Bottom plate of an inspection quadcopter's frame; 50 a year. Millimetres from the centre, x right, y to the nose.
- Four arms, 3.42 thick on edge, at 30° to x. Tabs 6 long, 1.8 high at (±17.9, ±42.5) and (±37.8, ±54); M2 screws at (±24.4, ±46.3) and (±31.3, ±50.3).
- M3 screws: pillars (±36, 69), (±36, −86); battery posts (±38, 44), (±38, −74); canopy blocks (±40, ±35), with 2 mm pegs at (±40, ±30); tail (±19, −90); nose (±26, 82 and 96); fan (12, 73), (−12, 49); controllers 30.5 square.
- Fan inlet, 27 across, at (0, 61). Sensor at (0, 85): view 17 x 7, M2 at x ±13.
- Leads and the antennas' nuts pass at the edges, y −5 to 26.
- Four foam pads for the battery, 8 x 20, are glued underneath at (±16.5, 0) and (±10, −44).
- Canopy inside: half width 42.7 at the middle, 43.3 at y −20, 44.4 at y 26, 48.7 at y ±60; y −97.7 to 105.7.
- Load: 65 N in its plane from each arm in flight, more in a knock.
- Bare electronics sit above. Keep it light and cheap.

The plate is a hole pattern with bare boards above it, so I want a cheap insulating sheet: 2 mm phenolic laminate, drilled and routed. Two M2 screws at about 300 N each hold 90 N by friction, more than an arm's 65 N in flight; the slots' hold in a knock is to be tested. The 2 mm also covers the 1.8 mm tabs.

The tab slots are 0.2 mm larger than the tabs. Each corner has a relief of 1.1 mm radius, so a 2 mm cutter leaves no fillet for a square tab to ride on.

The outline follows the canopy and narrows at the middle with it. Its corners at (±40, −3) leave about 0.8 mm between them near y −20 and 0.7 mm near y 26. With the corners at x ±41 only about 0.2 mm would be left, and as the sintered canopy holds 0.25 mm, it could rub there. Where no screw or pad needs material I open the sheet: a 48 x 20 window at the rear, two long slots beside the controllers and a square under them. They save mass and let cooling air in. Notches in both edges pass the leads. The fan's opening is 26 mm, just inside its bore, and a 19 x 9 slot clears the sensor's view.

The part in CadQuery (millimetres):

```python
"""Lower plate."""

import math
import cadquery as cq

M2_CLEAR = 2.4
M3_CLEAR = 3.4
RELIEF_R = 1.1  # inside corners of routed plates
CORNERS = [(1, 1), (1, -1), (-1, -1), (-1, 1)]
MOTOR_X, MOTOR_Y = 140, 113
PLATE_T = 2
ARM_ANGLE, ARM_T = 30, 3.42
ROOT_TABS, ROOT_TAB_L = (-141, -118), 6
ROOT_SCREWS = (-133.5, -125.5)
TAB_PLAY = 0.2
LOWER_EDGE = [(42, -96.5, 7), (48.5, -62, 60), (40, -3, 90), (48.5, 64, 60), (40, 104.5, 7)]  # corners of the right half: x, y, radius
CANOPY = [(-93, 46, 28, 26, 42), (-77, 49, 29, 27, 46), (-61, 50, 30, 28, 50), (-45, 49, 30, 27, 52), (-29, 46, 29, 25, 53),
          (-13, 44, 27, 23, 53), (3, 44, 27, 23, 54), (19, 45, 29, 25, 55), (35, 47, 33, 29, 57), (51, 50, 35, 32, 56),
          (67, 50, 33, 33, 50), (83, 48, 27, 33, 41), (101, 44, 18, 32, 30)]
CANOPY_EDGE = 6
TAIL_Y = CANOPY[0][0] - CANOPY_EDGE
SIDE_SCREW = (46.5, 35, -8)  # under the head
BLOCK_X = 40
BLOCK_PEG = 5
NOSE_SCREWS = [(x, y) for x in (26, -26) for y in (82, 96)]
SENSOR_Y, SENSOR_HOLES = 85, 26  # range and flow sensor
FAN_Y = 61
FAN_HOLES = 24
FAN_BORE = 27
BOX_Y = -15
BOX_POST_X = 38
BOX_POST_Y = 59
STACK_HOLES = 30.5


def square(width, length=None, y=0):
    """Four points of a hole pattern."""
    return [(sx * width / 2, y + sy * (length or width) / 2) for sx, sy in CORNERS]


def heading(angle, sx, sy):
    """An angle of the front right quarter, mirrored into another."""
    return sy * angle if sx > 0 else 180 - sy * angle


def arm_place(sx, sy):
    return cq.Location((sx * MOTOR_X, sy * MOTOR_Y, 0), (0, 0, 1), heading(ARM_ANGLE, sx, sy))


ARMS = [arm_place(*corner) for corner in CORNERS]
PILLARS = [(x, y) for x in (36, -36) for y in (69, -86)]
ROOT_HOLES = [(arm * cq.Location((x, 0, 0))).toTuple()[0][:2] for arm in ARMS for x in ROOT_SCREWS]
FAN_SCREWS = square(FAN_HOLES, y=FAN_Y)[0::2]
BOX_POSTS = square(2 * BOX_POST_X, 2 * BOX_POST_Y, BOX_Y)
BLOCKS = square(2 * BLOCK_X, 2 * SIDE_SCREW[1])
TAIL_SCREWS = [(x, TAIL_Y + 9) for x in (19, -19)]


def both_sides(half):
    """A plate from the (x, y, radius) corners of its right half."""
    points = [(x, y) for x, y, _ in half] + [(-x, y) for x, y, _ in half[::-1]]
    body = cq.Workplane("XY").polyline(points).close().extrude(PLATE_T)
    for x, y, radius in half:
        pair = cq.selectors.BoxSelector((-x - 1, y - 1, -1), (x + 1, y + 1, PLATE_T + 1))
        body = body.edges("|Z").edges(pair).fillet(radius)
    return body


def tab_slot(length):
    """A slot for an arm's tab, with a relief at each corner."""
    sketch = (
        cq.Sketch()
        .rect(length + TAB_PLAY, ARM_T + TAB_PLAY)
        .rarray(length - 1.3, ARM_T - 1.3, 2, 2)
        .circle(RELIEF_R)
        .reset()
        .clean()
    )
    return cq.Workplane("XY").placeSketch(sketch).extrude(PLATE_T).val()


def windows(places, width, length, radius):
    """Cutters for rectangular openings with rounded corners."""
    return (
        cq.Workplane("XY")
        .pushPoints(places)
        .rect(width, length)
        .extrude(PLATE_T)
        .edges("|Z")
        .fillet(radius)
    )


plate, slot = both_sides(LOWER_EDGE), tab_slot(ROOT_TAB_L)
for arm in ARMS:
    for x in ROOT_TABS:
        plate = plate.cut(slot.moved(arm * cq.Location((x, 0, 0))))

# the range and flow sensor looks down through it
plate = plate.pushPoints([(0, SENSOR_Y)]).slot2D(19, 9).cutThruAll()
# lightening and cooling air
plate = plate.cut(windows([(0, -70)], 48, 20, 5))
# the fan's inlet
plate = plate.pushPoints([(0, FAN_Y)]).circle(FAN_BORE / 2 - 0.5).cutThruAll()
plate = plate.cut(windows([(28, 0), (-28, 0)], 10, 44, 4))
# way for the service leads and the antennas' nuts
plate = plate.cut(windows([(43, 10.5), (-43, 10.5)], 9, 31, 2))
plate = plate.cut(windows([(0, 0)], 20, 20, 5))

m3_holes = PILLARS + BOX_POSTS + BLOCKS + TAIL_SCREWS + NOSE_SCREWS + FAN_SCREWS + square(STACK_HOLES)
plate = plate.pushPoints(m3_holes).circle(M3_CLEAR / 2).cutThruAll()
block_pegs = [(x, y - math.copysign(BLOCK_PEG, y)) for x, y in BLOCKS]
m2_holes = ROOT_HOLES + block_pegs + [(side * SENSOR_HOLES / 2, SENSOR_Y) for side in (1, -1)]
plate = plate.pushPoints(m2_holes).circle(M2_CLEAR / 2).cutThruAll()

result = plate
```
